Needed: 500 pistons a year for a single-acting gripper cylinder of 16 mm bore, working at 6 bar over 11.5 mm.

Measured back from the plunger's rear face:

- The plunger has an M5 thread 8.5 mm deep and a 15.5 mm flange.
- An acetal guide ring, 9 mm bore, 15.9 mm outside and 3 mm long, lies against that flange.
- A lip seal for a 10 mm seat, 2.5 mm long, follows the ring. Both are too stiff to stretch over a full-diameter land.
- A ring magnet, 15 x 9 x 3 mm, must ride at the rear for a position switch. It is brittle and must not take the end stop's blow.
- With the piston back, the end plug's flat face is 11.5 mm from the plunger's face. Air enters through a 4.2 mm hole in its middle.

Ring and seal cannot be stretched into closed grooves, so they slide on from the front and the plunger's flange holds them. That makes the piston a row of steps, turned from 6061 and anodised.

From the front come an M5 stud 6.5 mm long, an 8.9 mm seat 3 mm long for the guide ring, and a 10 mm seat 3 mm long for the seal. The guide ring itself forms the front wall of the seal's groove. Behind is a land of 15.7 mm, clear of the bore, so that only the acetal ring guides.

The magnet is glued on an 8.9 mm boss at the rear. The boss is 4 mm long and the magnet 3 mm, so the aluminium meets the plug and the magnet does not.

A slot 1.6 mm wide across the boss takes a screwdriver for assembly. It also lets air from the plug's hole spread under the piston at the start of the stroke.

The part in CadQuery (millimetres):

```python
"""Piston. The magnet sits on the boss at its back, in the switch's reach. The plunger's rear face is at z = -62, and the front looks toward +z."""

import cadquery as cq

PORT = 5  # the stud's thread, M5
RELIEF_D, RELIEF_W = 3.9, 1.1  # behind an M5 stud
PLAY = 0.05
DRIVER_W = 1.6
DRIVER_DEPTH = 1.5
BORE_D = 16
BORE_TOP = 38
RETURN_SPRING_FITTED = 22.5
NOSE_FLANGE_T = 1.5
MAGNET_BORE = 9
PISTON_D, PISTON_LAND, PISTON_BOSS, PISTON_STUD = 15.7, 1.5, 4, 6.5
GUIDE_BORE = 9
GUIDE_L = 3
LIP_BORE = 10
LIP_GROOVE = 3
NOSE_SEAT = BORE_TOP + RETURN_SPRING_FITTED
PISTON_TOP = NOSE_SEAT + NOSE_FLANGE_T
LIP_SEAT = PISTON_TOP + GUIDE_L + LIP_GROOVE
MAGNET_SEAT = LIP_SEAT + PISTON_LAND
PISTON_END = MAGNET_SEAT + PISTON_BOSS


def stud(z, length, way=-1, d=PORT, relief=RELIEF_D, neck=RELIEF_W):
    """Outline of a stud with relief and chamfer, from its shoulder at z to its tip."""
    return [(relief / 2, z), (relief / 2, z + way * neck), (d / 2, z + way * neck),
            (d / 2, z + way * (length - 0.5)), (d / 2 - 0.5, z + way * length)]


def piston_steps():
    """Outline from the stud's shoulder down: the seats of guide ring and lip seal, and the land behind them."""
    ring, seal, r = GUIDE_BORE / 2 - PLAY, LIP_BORE / 2, PISTON_D / 2
    return [(ring - 0.3, -PISTON_TOP), (ring, -PISTON_TOP - 0.3), (ring, -PISTON_TOP - GUIDE_L), (seal - 0.2, -PISTON_TOP - GUIDE_L),
            (seal, -PISTON_TOP - GUIDE_L - 0.4), (seal, -LIP_SEAT), (r, -LIP_SEAT)]


boss = MAGNET_BORE / 2 - PLAY
piston = (
    cq.Workplane("XZ")
    .polyline([(0, -PISTON_END), (boss - 0.4, -PISTON_END), (boss, 0.4 - PISTON_END), (boss, -MAGNET_SEAT), (PISTON_D / 2, -MAGNET_SEAT),
               *piston_steps()[::-1], *stud(-PISTON_TOP, PISTON_STUD, 1), (0, PISTON_STUD - PISTON_TOP)])
    .close()
    .revolve(360, (0, 0, 0), (0, 1, 0))
)
driver_slot = cq.Workplane("XY", origin=(0, 0, -PISTON_END)).box(2 * BORE_D, DRIVER_W, 2 * DRIVER_DEPTH)
piston = piston.cut(driver_slot)  # for a screwdriver, and lets the air under it

result = piston
```
